Top cover of a cleaning robot. Datum: robot centre, x to the right as seen from the front, y rearward, heights from the lid's top.

It rests on six posts with M6 screws: (±121, -161), (±135, -12), (±135, 135). The housing below is eight-sided and measures 366 x 528 mm about y -8, with end walls 292 mm wide and side walls 320 mm long. Its end walls stop 2.8 mm down, its side walls 38 mm down, and the tops of the four walls between slope from one to the other; shed water over them.

It carries:
- hatch, 218 x 169 mm, y -200 to -31, flush; two M4 hinge screws at (±18, -211.4)
- water swivel, four M4 at (±35, 3 ± 11.5), tilting with 15 N m; a 250 x 80 x 3 mm stiffener is welded beneath, centred at y 3
- three 19 mm buttons at x -60, 0, 60, y 143
- antenna, 16 mm stud, at (103, -239), needing metal under it
- battery display, body 19 x 88 mm, readable from the right

Warm air must escape. The electronics below are sealed. 300 a year.

The antenna wants metal under it and the swivel wants stiffness, so the lid is 1.9 mm 5052 sheet, laser cut, bent and powder coated.

The flat top is 292 x 532 mm. Each long side bends down at 45° to a total width of 370 mm, which covers the low side walls, sheds water and stiffens the sheet lengthwise. The right slope also turns the display toward the user, in a 19.4 x 88.4 mm cut-out.

The hatch opening leaves 0.8 mm all round. The swivel's 15 N m passes through the four holes into the stiffener, which spreads it over 250 mm.

Slots 2.5 mm wide at 45° fill a 164 x 60 mm field behind the swivel and let warm air out. Rain can enter there, which the sealed electronics allow. The hinge holes are sized for press-in nuts.

The model, in FreeCAD:

```python
"""Lid. The top face lies on z = 0."""

import math
import FreeCAD as App
import Part
from FreeCAD import Vector

SHEET = 1.9
CLEAR = {3: 3.4, 4: 4.5, 5: 5.5, 6: 6.6, 8: 9}
CLINCH = {4: (5.4, 7.9, 2), 5: (6.4, 8.7, 2), 6: (8.7, 11, 4)}  # shank, body, height
MID_Y = -8  # middle of the cover
LID_X = 148
LID_Y = 266
BEVEL_X = 185
BEVEL_Y = 161
LID_BEND = 3
POSTS = [(s * x, y) for s in (-1, 1) for x, y in ((121, -161), (135, -12), (135, 135))]
HATCH_W, HATCH_Y0, HATCH_Y1, HATCH_GAP = 218, -200, -31, 0.8
HINGE_Y = HATCH_Y0 - HATCH_GAP / 2
HINGE_SCREWS = (36, 22)
ANTENNA_AT = (103, -239)
ANTENNA_STUD = 16
BUTTON_XS, BUTTON_Y, BUTTON_D = (-60, 0, 60), 143, 19
GRILLE_W, GRILLE_L, GRILLE_Y, GRILLE_PITCH, GRILLE_SLOT = 164, 60, 81, 10, 2.5
DISPLAY_Y, DISPLAY_DOWN, DISPLAY_L, DISPLAY_W, DISPLAY_RIM = -99, 25, 92, 23, 2
SWIVEL_Y = 3
PEDESTAL_SCREWS = (70, 23)
Y = Vector(0, 1, 0)
Z = Vector(0, 0, 1)


def grid(w, l, x=0, y=0):
    return [(x + a * w / 2, y + b * l / 2) for a in (-1, 1) for b in (-1, 1)]


def box(w, l, h, x=0, y=0):
    """A box centred on (x, y, 0)."""
    return Part.makeBox(w, l, h, Vector(x - w / 2, y - l / 2, -h / 2))


def holes(places, d, depth=60):
    """Plain holes about z = 0."""
    return [Part.makeCylinder(d / 2, depth, Vector(x, y, -depth / 2)) for x, y in places]


def flange(x, outline, t, r, angle):
    """A bend and its flange on the right edge of the sheet; the outline's first two corners lie on the bend."""
    (y0, _), (y1, _) = outline[:2]
    corners = [Vector(x, MID_Y + y, z) for y, z in ((y0, 0), (y1, 0), (y1, -t), (y0, -t))]
    section = Part.Face(Part.makePolygon(corners + corners[:1]))
    bend = section.revolve(Vector(x, MID_Y, -r - t), Y, angle)

    points = [Vector(down, along, 0) for along, down in outline]
    plate = Part.Face(Part.makePolygon(points + points[:1])).extrude(Z * -t)
    a = math.radians(angle)
    start = Vector(x + (r + t) * math.sin(a), MID_Y, -(r + t) * (1 - math.cos(a)))
    plate = plate.transformed(App.Placement(start, App.Rotation(Y, angle)).toMatrix())
    return bend.fuse(plate)


# on the right bevel, from the lid's top
DISPLAY = App.Placement(Vector(LID_X, DISPLAY_Y, 0), App.Rotation(Y, 45)) * App.Placement(Vector(DISPLAY_DOWN, 0, 0), App.Rotation())

setback = (LID_BEND + SHEET) * math.tan(math.radians(45 / 2))
slope = (BEVEL_X - LID_X) * math.sqrt(2) - setback

edge = LID_X - setback
sheet = Part.makeBox(2 * edge, 2 * LID_Y, SHEET, Vector(-edge, MID_Y - LID_Y, -SHEET))
right = flange(edge, [(-LID_Y, 0), (LID_Y, 0), (BEVEL_Y, slope), (-BEVEL_Y, slope)], SHEET, LID_BEND, 45)
left = right.mirror(Vector(0, 0, 0), Vector(1, 0, 0))
lid = sheet.multiFuse([right, left]).removeSplitter()

hatch = box(HATCH_W + 2 * HATCH_GAP, HATCH_Y1 - HATCH_Y0 + 2 * HATCH_GAP, 10, 0, (HATCH_Y0 + HATCH_Y1) / 2)
hatch = hatch.makeFillet(4 + HATCH_GAP, [e for e in hatch.Edges if e.BoundBox.ZLength > 1])

window = box(GRILLE_W, GRILLE_L, 10, 0, GRILLE_Y)
slot = box(2 * GRILLE_L, GRILLE_SLOT, 10).rotated(Vector(0, 0, 0), Z, 45)
count = int((GRILLE_W + GRILLE_L) / GRILLE_PITCH) - 2
grille = [
    slot.translated(Vector((i - (count - 1) / 2) * GRILLE_PITCH, GRILLE_Y, 0)).common(window)
    for i in range(count)
]

cuts = [hatch] + grille
cuts += holes(POSTS, CLEAR[6], 6)
cuts += holes([(x, BUTTON_Y) for x in BUTTON_XS], BUTTON_D + 0.3)
cuts += holes([ANTENNA_AT], ANTENNA_STUD + 0.4)
cuts += holes(grid(*PEDESTAL_SCREWS, 0, SWIVEL_Y), CLEAR[4])
cuts += holes(grid(*HINGE_SCREWS, 0, HINGE_Y)[::2], CLINCH[4][0])
display = box(DISPLAY_W - 2 * DISPLAY_RIM + 0.4, DISPLAY_L - 2 * DISPLAY_RIM + 0.4, 10)
cuts.append(display.transformed(DISPLAY.toMatrix()))

result = lid.cut(cuts).removeSplitter()
Part.show(result)
```
